The left side of a tracked robot's hull carries two wheel axles, a drive motor and the track's frame. Positions are (forward, up) from the ground midway between the axles. Bearing cartridges with a 50 mm spigot and four M5 screws on a 63 mm circle enter from outside at (±277.5, 100). The motor's bridge stands inside on two M5 legs at (-274, 147) and (-211, 136). From outside come M8 frame bolts at (-115, 122) and (85, 122), and M4 guard screws at (±165, 95) and (±165, 140). A folded 2 mm aluminium pan meets the inside face, reaching ±338 and down to 41. The deck lands on a 2 mm gasket at height 171, with eleven M4 screws at 57 mm pitch. A 50 W brake resistor inside, at (272, 152), needs a heat sink. One wheel may push 520 N, 134 mm outboard. Rain and mud; 30 a year.

The wall must weld to the pan and still hold two bearing seats in line, so it is 6061-T6, milled from a block to 10 mm. The seats are bored after welding, together with those of the opposite wall.

A wheel load of 520 N at 134 mm puts 70 N m on a cartridge, about 0.8 kN on each of two M5 screws 44.5 mm apart. Their holes are tapped through the full 10 mm. Elsewhere, pockets from the inside leave a 2.5 mm skin and a closed outer face against mud. Lands 20 mm wide stay solid round the frame and guard screws. A 13 mm rim along the top holds the deck's threads, which are 9 mm deep.

The motor bridge's screws come from outside, with their heads sunk 5.2 mm. The front upper corner has no pocket, so the resistor lies on solid metal; its blind M3 holes stop 2.5 mm short of the outside.

CAD program (CadQuery, mm):

```python
"""Left wall."""

import math
import cadquery as cq


def polar(radius, angle, at=(0, 0)):
    return at[0] + radius * math.cos(math.radians(angle)), at[1] + radius * math.sin(math.radians(angle))


def ring(d, count, start=0):
    return [polar(d / 2, start + 360 * k / count) for k in range(count)]


def both_ways(half):
    return [(-x, y) for x, y in reversed(half)] + half


LEAD_IN = 0.5
PITCH = {3: 0.5, 4: 0.7}
CORE = {3: 2.5, 4: 3.3}
CLEAR = {5: 5.5}
WHEELBASE = 555
AXLE_Z = 100
AXLE_X = WHEELBASE / 2
CARTRIDGE_D = 50
CARTRIDGE_SCREWS = ring(63, 4, 45)
FRAME_X = -15
FRAME_BOLTS = [(-100, 22), (100, 22)]
GUARD_SCREWS = [(165, 95), (165, 140)]
WALL_T = 10
WALL_TOP = 171
WALL = both_ways([(129, 86), (231, 38), (305, 38), (341, 74), (341, 137), (307, WALL_TOP)])
WALL_POCKETS = [[(-105, 100), (-19, 100), (-19, 158), (-105, 158)], [(-11, 100), (75, 100), (75, 158), (-11, 158)],
                [(95, 100), (133, 100), (157, 89), (157, 158), (95, 158)], [(177, 82), (232, 82), (236, 158), (177, 158)],
                [(-157, 89), (-125, 102), (-125, 158), (-157, 158)],
                [(-232, 60), (-218, 60), (-177, 80), (-177, 158), (-197, 158), (-197, 112), (-240, 112)], [(-300, 48), (-253, 48), (-253, 66), (-318, 66)]]
END_POCKETS = [[(-260, 134), (-223, 134), (-223, 158), (-260, 158)], [(234, 48), (300, 48), (318, 66), (210, 66)]]  # between the wall's own mounts
DECK_PITCH = 57
WALL_SCREWS = [DECK_PITCH * k for k in range(-5, 6)]
DUMP_AT = (272, 152)
DUMP_SCREWS = [(-19.85, 10.7), (19.85, -10.7)]
MODULE = 1.5
PINION_TEETH = 24
AXLE_TEETH = 48
DRIVE_CENTRES = MODULE * (PINION_TEETH + AXLE_TEETH) / 2
DRIVE_ANGLE, MOUNT_ANGLE = 50, -10
MOUNT_SINK = 5.2
MOUNT_LEGS = ring(64, 2)


def moved(points, by):
    return [(x + by[0], y + by[1]) for x, y in points]


def tap(places, d, depth):
    """A blind thread, with its core hole two pitches deeper."""
    return places.cboreHole(CORE[d], d, depth, depth + 2 * PITCH[d])


def counterbore(places, d, sink):
    """A screw's clearance hole, with room for its head."""
    return places.cboreHole(CLEAR[d], 1.5 * d + 2, sink)


def seat(places, d):
    """A fitting bore with its lead-in."""
    return places.cskHole(d, d + 2 * LEAD_IN, 90)


def plate(points, radius, thickness):
    """A polygonal plate with rounded corners."""
    return cq.Workplane("XY").polyline(points).close().extrude(thickness).edges("|Z").fillet(radius)


def mount_legs():
    motor = polar(DRIVE_CENTRES, DRIVE_ANGLE, (-AXLE_X, AXLE_Z))
    return [polar(x, MOUNT_ANGLE, motor) for x, _ in MOUNT_LEGS]


axles = [(-AXLE_X, AXLE_Z), (AXLE_X, AXLE_Z)]

wall = plate(WALL, 3, WALL_T)
for pocket in WALL_POCKETS + END_POCKETS:
    wall = wall.cut(plate(pocket, 8, WALL_T - 2.5))

wall = wall.copyWorkplane(cq.Workplane("XY", origin=(0, 0, WALL_T)))
wall = seat(wall.pushPoints(axles), CARTRIDGE_D)
wall = wall.pushPoints([q for a in axles for q in moved(CARTRIDGE_SCREWS, a)]).hole(5)
wall = counterbore(wall.pushPoints(mount_legs()), 5, MOUNT_SINK)
wall = wall.pushPoints(moved(FRAME_BOLTS, (FRAME_X, AXLE_Z))).hole(8)
wall = wall.pushPoints(both_ways(GUARD_SCREWS)).hole(4)

# deck screws, down into the top edge
wall = wall.copyWorkplane(cq.Workplane("ZX", origin=(0, WALL_TOP, 0)))
wall = tap(wall.pushPoints([(WALL_T / 2, x) for x in WALL_SCREWS]), 4, 9)

# the left wall has its pocketed face up, and the dump screws enter there
wall = wall.mirror("XY").copyWorkplane(cq.Workplane("XY"))
wall = tap(wall.pushPoints(moved(DUMP_SCREWS, DUMP_AT)), 3, 6.5)

result = wall
```
